- Job: a soft bed between the long walls of a cleaner's case and the flange of its vibrating tank. It keeps metal off metal and water out.
- Datum: middle of the wall's top edge. The wall is 1 mm thick and 520 mm long over its outer corners.
- The flange lies 1.5 mm above the edge. Its underside is flat for 2.5 mm to either side of the wall's middle.
- Similar strips on the end walls have their inner faces at ±257.5 mm along the wall. Sealant fills the corners.
- The four strips, 1,640 mm in all, share 400 N.
- Rim at up to 70 °C, with detergent splashes.
- 8,000 a year.

Silicone stands the heat and detergent and stays soft. The strip has one section along its whole length, so it is extruded and cut.

The section is an upside-down U. A 1.5 mm web fills the gap under the flange, and two legs reach 3 mm down either side of the wall, so the strip stays in place while the tank is lowered. The slot is 1 mm, the wall's own thickness. At 4 mm overall, the strip stays on the 5 mm flat of the flange and off its radii.

The load on the wall's edge is 400 / (1,640 × 1) = 0.24 MPa, which is light for silicone.

Each strip is 512 mm long. It ends 1.5 mm before the cross strips, which leaves a gap for the sealant and avoids mitred corners.

CAD program (build123d, mm):

```python
"""Long rim seal."""

from build123d import *

SHEET = 1
CASE_L = 520
SEAL_W, SEAL_H, SEAL_WEB, SEAL_SHORT = 4, 4.5, 1.5, 8  # edge trim under the flange


def seal_section():
    half, slot, leg = SEAL_W / 2, SHEET / 2, SEAL_WEB - SEAL_H
    return [(-half, leg), (-slot, leg), (-slot, 0), (slot, 0), (slot, leg), (half, leg), (half, SEAL_WEB), (-half, SEAL_WEB)]


wall = CASE_L

with BuildPart() as seal:
    with BuildSketch(Plane.YZ):
        Polygon(*seal_section(), align=None)
    extrude(amount=(wall - SEAL_SHORT) / 2, both=True)

result = seal.part
```
